A toy boxer's body plugs into this part, which turns it by two push-sliders or by a joystick. Millimetres from the turning axis; heights above the table.
- Bearings, ABS: 4 mm spindle with seat at 2, top at 7.2; bore 20.7 from 10 to 15.4.
- Sliders: flat noses 7.4 wide, height 5.1 to 7.3, on lines 7.7 either side of the axis, 39.4° to the centre line, pushing forward from 9.3 short of the axis to 0.9 short. Load 36 N each; one push must give 30°.
- Joystick: thumb at radius 61, height 37, 30 N. Its arm leaves rearward between heights 5.5 and 10.2.
- Centring spring: coil top at 4.8; legs 3.6 apart at 15 ahead.
- Body plug: 15.8 diameter, barbs at 90° and 270°, 16.7 across at height 10.9, three 0.9 wide keys at 135°, 210°, 330°. Five settings, 15° apart.
- 200,000 yearly.

Joystick and rotor are one moulding, which saves a joint between them. Acetal suits it: it runs in ABS bearings, and the joystick's arm is highly stressed. That arm is 10 × 4 mm with two grooves below, about 21.7 mm³ of section modulus. A 30 N push toward the axis at the stick's top, 29 mm higher, gives 30 × 29 / 21.7 = 40 MPa. The grooves leave three ribs in place of a thick bar that would sink. The stick is hollow for the same reason.

Two 4 mm drive pins stand at 8.4 mm radius, set 25° toward their sliders. The full push then turns the rotor 32.8°. Ribs brace the pins and keep the spring's coil down.

A 20.4 mm journal above the disc holds the socket. Notches in its rim take the keys at the five settings, and two 100° windows through the floor leave ledges that the barbs catch at every one of them. A pointed peg finds its way between the spring's legs.

The part in CadQuery (millimetres):

```python
"""Rotor."""

import cadquery as cq
from math import asin, atan2, degrees, hypot, radians, sin, sqrt, tan

WALL = 1.5
FIT = 0.2
LEAD_IN = 0.3
DRAFT = 1
FINE_DRAFT = 0.6
BUTTON_AT = (56, 56)
BUTTON_TOP_Z = 37
SLIDER_OFFSET = 7.7
PUSH_ANGLE = degrees(atan2(*BUTTON_AT) - asin(SLIDER_OFFSET / hypot(*BUTTON_AT)))
SIDES = {"left": 1, "right": -1}
DISC_R = 15
DISC_Z = 7.6
DISC_TOP_Z = 9.8
JOURNAL_D = 20.4
SOCKET_D = 16
JOURNAL_TOP_Z = 15.4
SPINDLE_D, HUB_D, SEAT_Z = 4, 6.7, 2
DRIVE_PIN_R, DRIVE_PIN_D, DRIVE_PIN_LEAD, DRIVE_PIN_Z = 8.4, 4, 25, 5
TILLER_W, TILLER_Z, TILLER_ROOT_R = 10, 5.8, 10
TILLER_GROOVE_W, TILLER_GROOVE_X = 1.2, 2  # two grooves leave three ribs under the tiller, which carry a thumb's push on the joystick
STICK_R, STICK_D, STICK_TAPER = 61, 11, 2.2
SETTINGS, KEY_ANGLES, KEY_W, KEY_H, KEY_L = (-30, -15, 0, 15, 30), (135, 210, 330), 0.9, 0.6, 2.6
LATCH_Z, LATCH_ARC, LATCH_R = 11.3, 100, (7.2, 8.6)
TORSION_R = 5.6
TORSION_WIRE = 0.6
LEGS_MEET_R = 24
PEG_R = 15
PEG_ARM_R = 3
PEG_Z = 1.7
PEG_POINT = 0.7
LEG_ANGLE = asin(TORSION_R / LEGS_MEET_R)
PRONG_ANGLE = 90


def slope(angle):
    return tan(radians(angle))


def level(z):
    return cq.Workplane("XY", origin=(0, 0, z))


def turned(profile, y=0):
    """A round part from its (radius, z) profile, about the vertical axis through (0, y)."""
    return cq.Workplane("XZ", origin=(0, y, 0)).polyline(profile).close().revolve(360, (0, 0, 0), (0, 1, 0))


def lead_in(radius, z):
    """The chamfer at the mouth of a bore that runs up from z."""
    return turned([(0, z), (radius + LEAD_IN, z), (radius - LEAD_IN, z + 2 * LEAD_IN), (0, z + 2 * LEAD_IN)])


def leg_gap(radius):
    """From the centre line to the inner side of a leg of the centring spring."""
    return (LEGS_MEET_R - radius) * sin(LEG_ANGLE) - TORSION_WIRE / 2


def latch_windows():
    """Two curved windows through the rotor's floor; their roofs are the ledges for the body plug's barbs."""
    inner, outer = LATCH_R
    window = (
        cq.Workplane("XZ")
        .polyline([(inner - 0.05, DISC_Z), (outer + 0.05, DISC_Z), (outer, LATCH_Z), (inner, LATCH_Z)])
        .close()
        .revolve(LATCH_ARC, (0, 0, 0), (0, 1, 0))
        .rotate((0, 0, 0), (0, 0, 1), PRONG_ANGLE - LATCH_ARC / 2)
    )
    return window.union(window.rotate((0, 0, 0), (0, 0, 1), 180))


pin_bearing = 90 + PUSH_ANGLE - DRIVE_PIN_LEAD

# Joystick
rotor = (
    level(DISC_Z)
    .moveTo(0, STICK_R)
    .circle(STICK_D / 2)
    .extrude(BUTTON_TOP_Z - DISC_Z, taper=STICK_TAPER)
    .faces(">Z")
    .edges()
    .fillet(1.2)
)

# Disc, tiller and the arm of the spring's peg
root_x = TILLER_W / 2 + TILLER_ROOT_R  # centre of the fillet between tiller and disc
root_y = sqrt((DISC_R + TILLER_ROOT_R) ** 2 - root_x**2)
rim_x, rim_y = (c * DISC_R / (DISC_R + TILLER_ROOT_R) for c in (root_x, root_y))
arm_y = -(DISC_R**2 + PEG_R**2 - PEG_ARM_R**2) / (2 * PEG_R)  # where the arm leaves the disc
arm_x = sqrt(DISC_R**2 - arm_y**2)
plan = (
    level(DISC_Z)
    .moveTo(TILLER_W / 2, STICK_R)
    .lineTo(TILLER_W / 2, root_y)
    .tangentArcPoint((rim_x, rim_y), relative=False)
    .threePointArc((DISC_R, 0), (arm_x, arm_y))
    .threePointArc((0, -PEG_R - PEG_ARM_R), (-arm_x, arm_y))
    .threePointArc((-DISC_R, 0), (-rim_x, rim_y))
    .tangentArcPoint((-TILLER_W / 2, root_y), relative=False)
    .lineTo(-TILLER_W / 2, STICK_R)
    .close()
)
rotor = rotor.union(plan.extrude(DISC_TOP_Z - DISC_Z, taper=DRAFT))
tiller_l = STICK_R - DISC_R + 2
rotor = rotor.union(
    level(DISC_Z)
    .moveTo(0, STICK_R)
    .circle(STICK_D / 2)
    .extrude(TILLER_Z - DISC_Z, taper=DRAFT)
    .union(
        level(DISC_Z)
        .moveTo(0, STICK_R - tiller_l / 2)
        .rect(TILLER_W, tiller_l)
        .extrude(TILLER_Z - DISC_Z, taper=DRAFT)
    )
)
rotor = rotor.cut(
    level(TILLER_Z)
    .moveTo(0, STICK_R)
    .circle(STICK_D / 2 - WALL)
    .extrude(BUTTON_TOP_Z - WALL - TILLER_Z, taper=STICK_TAPER)
)
groove_l = STICK_R - STICK_D / 2 - DISC_R
groove = cq.Sketch().rect(TILLER_GROOVE_W, groove_l).vertices().fillet(0.5)
for s in SIDES.values():
    rotor = rotor.cut(
        cq.Workplane("XY", origin=(s * TILLER_GROOVE_X, DISC_R + groove_l / 2, TILLER_Z))
        .placeSketch(groove)
        .extrude(DISC_Z - TILLER_Z, taper=DRAFT)
    )

# Upper journal, with the body plug's serrated socket
journal_h = JOURNAL_TOP_Z - DISC_TOP_Z
journal_top_r = JOURNAL_D / 2 - journal_h * slope(FINE_DRAFT)
rotor = rotor.union(
    turned(
        [
            (0, DISC_TOP_Z),
            (JOURNAL_D / 2, DISC_TOP_Z),
            (journal_top_r + 0.3 * slope(FINE_DRAFT), JOURNAL_TOP_Z - 0.3),
            (journal_top_r - 0.3, JOURNAL_TOP_Z),
            (0, JOURNAL_TOP_Z),
        ]
    )
)
rotor = rotor.cut(
    level(DISC_TOP_Z)
    .circle(SOCKET_D / 2 - journal_h * slope(DRAFT))
    .extrude(journal_h, taper=-DRAFT)
)
for key in KEY_ANGLES:
    rotor = rotor.cut(
        level(JOURNAL_TOP_Z)
        .polarArray(SOCKET_D / 2, key + SETTINGS[0], SETTINGS[-1] - SETTINGS[0], len(SETTINGS))
        .rect(2 * KEY_H + 0.4, KEY_W + FIT)
        .extrude(-KEY_L)
    )
rotor = rotor.cut(latch_windows())

# Drive pins on two of four ribs, which keep the centring spring's coil down
pin_h = DISC_Z - DRIVE_PIN_Z
ribs = level(DRIVE_PIN_Z).rect(WALL - 0.2, 2 * LATCH_R[0] - 1).extrude(pin_h)
drive_pin = (
    level(DRIVE_PIN_Z)
    .moveTo(0, DRIVE_PIN_R)
    .circle(DRIVE_PIN_D / 2)
    .extrude(pin_h)
    .union(level(DRIVE_PIN_Z).moveTo(0, DRIVE_PIN_R / 2).rect(WALL - 0.2, DRIVE_PIN_R).extrude(pin_h))
)
for s in SIDES.values():
    ribs = ribs.union(drive_pin.rotate((0, 0, 0), (0, 0, 1), s * pin_bearing))
rotor = rotor.union(ribs)

# Lower bearing
rotor = rotor.union(level(SEAT_Z).circle(HUB_D / 2).extrude(DISC_Z - SEAT_Z, taper=-FINE_DRAFT))
rotor = rotor.cut(level(SEAT_Z).circle((SPINDLE_D + FIT) / 2).extrude(DISC_Z - SEAT_Z, taper=FINE_DRAFT))
rotor = rotor.cut(lead_in((SPINDLE_D + FIT) / 2, SEAT_Z))

# The spring's peg, pointed to find its way between the legs
peg_r = leg_gap(PEG_R) - 0.03
peg = turned(
    [
        (0, PEG_Z),
        (peg_r - PEG_POINT, PEG_Z),
        (peg_r + PEG_POINT * slope(FINE_DRAFT), PEG_Z + PEG_POINT),
        (peg_r + (DISC_Z - PEG_Z) * slope(FINE_DRAFT), DISC_Z),
        (0, DISC_Z),
    ],
    y=-PEG_R,
)
rotor = rotor.union(peg)
rotor = rotor.cut(
    level(DISC_TOP_Z)
    .moveTo(0, -PEG_R)
    .circle(0.8)
    .extrude(DRIVE_PIN_Z - DISC_TOP_Z, taper=DRAFT)
)

result = rotor
```
